Under the nose of a spraying drone, cables need a cover and a ground-sensing radar needs a seat.

Datum: the deck's underside, above the radar's centre; x across, y forward, z up. In mm:

- Deck: M4 threads at (±93, 47) and (±30, −86). Its front edge is at y 61. Ahead of that a hood covers the nose from above, sloping down forward at 30°.
- Terrain radar: 130 × 72, 190 g, hung below a level face at z −85.5. M4 screws at x ±40; its lead rises at the centre through a plug-sized 16 mm hole.
- A bracket up to 140 wide passes forward from under the deck, from y 92 on, with side ears reaching below deck level.
- It carries a second radar: a cylinder 75 in diameter, lying across, its axis at y 166, z −57.5. Stay at least 10 clear. This radar's own ears are screwed to the outside of the bracket's, 149 wide over the screw heads.
- Sun, pesticide mist and hosing. Water that gets in must run out.
- 4,000 a year.

This is a light, open shell in full weather, so I mould it in ASA, which keeps its strength in sunlight. Walls and floor are 2.5 mm; 190 g of radar asks for no more.

The floor lies at z −85.5 as the radar's seat, with two screw holes and the 16 mm hole for its lead. Ahead of the radar the floor slopes up, which leaves about 20 mm to the cylinder in front. The front is cut open over more than 150 mm of width, so the bracket and its ears pass through, with a little under 2 mm a side at the screw heads, while the side walls carry on past them. Ahead of the deck these walls rise about 60 mm above its underside, and their top edge follows the hood's slope.

Four lugs at the rim meet the deck's threads. The side walls lean outward toward the rim, so the tub leaves its mould upward.

A tub collects water. Two 8 mm holes go through the floor at x ±55, y −46, just behind the radar's body, where it can't cover them.

The part in CadQuery (millimetres):

```python
"""Nose tub, in the drone's own axes: the brief's datum lies at (0, -258, 269.5), and forward is -y."""

import cadquery as cq

SIDES = (-1, 1)
WALL = 2.5  # mouldings and die castings
SHEET = 2.5  # the deck's thickness
CLEAR = {3: 3.4, 4: 4.5, 5: 5.5, 6: 6.6}  # clearance holes, ISO 273 medium
ARM_Z = 297
DECK_GAP = 50
DECK_LOW = ARM_Z - DECK_GAP / 2
DECK_UNDER = DECK_LOW - SHEET
TUB_FLOOR = 184
TUB_FACETS = [((0, 0, TUB_FLOOR), (0, 0, -1)), ((85, 0, DECK_UNDER), (1, 0, -0.025)), ((0, -383, DECK_UNDER), (0, -1, -0.03)), ((0, -305, TUB_FLOOR), (0, -0.64, -0.77)), ((0, -180, DECK_UNDER), (0, 1, -0.12))]
TUB_RIM = [(-440, 264), (-324, 331), (-321, DECK_UNDER), (-140, DECK_UNDER)]
TUB_MOUTH = [(79, 345), (76, 228)]
TUB_LUGS = [(-93, -305), (93, -305), (-30, -172), (30, -172)]
TUB_DRAIN_D, TUB_DRAIN = 8, (55, -212)  # in the floor, behind the terrain radar
NOSE_HALF = 70
TERRAIN_Y, TERRAIN_SCREW_X = -258, 40


def mirrored(half):
    """A whole outline from its right half."""
    return [*half, *((-x, y) for x, y in reversed(half))]


def faceted(facets, limit, radius, inset=0):
    """A symmetric body bounded by facets and closed by the limit plane, with edges of that radius, inset all round."""
    core = cq.Workplane("XY").box(2000, 2000, 2000)
    for (px, py, pz), (nx, ny, nz) in [limit, *facets]:
        for side in SIDES if nx else (1,):
            plane = cq.Plane(origin=(side * px, py, pz), normal=(side * nx, ny, nz))
            core = core.cut(cq.Workplane(plane).workplane(offset=-inset).rect(6000, 6000).extrude(6000))
    return core.edges("not >Z").fillet(radius - inset)


def tub_body(inset):
    return faceted(TUB_FACETS, ((0, 0, 370), (0, 0, 1)), 14, inset)


above_rim = (
    cq.Workplane("YZ")
    .polyline([*TUB_RIM, (TUB_RIM[-1][0], 400), (TUB_RIM[0][0], 400)])
    .close()
    .extrude(150, both=True)
)
# the bracket and the second radar's ears pass here
mouth = cq.Workplane("XZ", origin=(0, -335, 0)).polyline(mirrored(TUB_MOUTH)).close().extrude(105)

tub = tub_body(0).cut(above_rim).cut(mouth)

for x, y in TUB_LUGS:
    if abs(x) > NOSE_HALF:
        length, width, at = 20, 14, (x * 0.97, y, DECK_UNDER)
    else:
        length, width, at = 14, 20, (x, y - 3, DECK_UNDER)
    lug = (
        cq.Workplane(cq.Plane(origin=at, xDir=(1, 0, 0), normal=(0, 0, -1)))
        .placeSketch(cq.Sketch().rect(length, width).vertices().fillet(4))
        .extrude(WALL, taper=2)
    )
    tub = tub.union(lug)

tub = tub.cut(tub_body(WALL))

lug_holes = (
    cq.Workplane("XY", origin=(0, 0, DECK_UNDER - WALL))
    .pushPoints(TUB_LUGS)
    .circle(CLEAR[4] / 2)
    .extrude(WALL)
)
floor = cq.Workplane("XY", origin=(0, 0, TUB_FLOOR))
terrain_screws = floor.pushPoints(mirrored([(TERRAIN_SCREW_X, TERRAIN_Y)])).circle(CLEAR[4] / 2).extrude(WALL)
terrain_window = floor.pushPoints([(0, TERRAIN_Y)]).circle(16 / 2).extrude(WALL, taper=2)
drains = floor.pushPoints(mirrored([TUB_DRAIN])).circle(TUB_DRAIN_D / 2).extrude(WALL, taper=2)

result = tub.cut(lug_holes).cut(terrain_screws).cut(terrain_window).cut(drains)
```
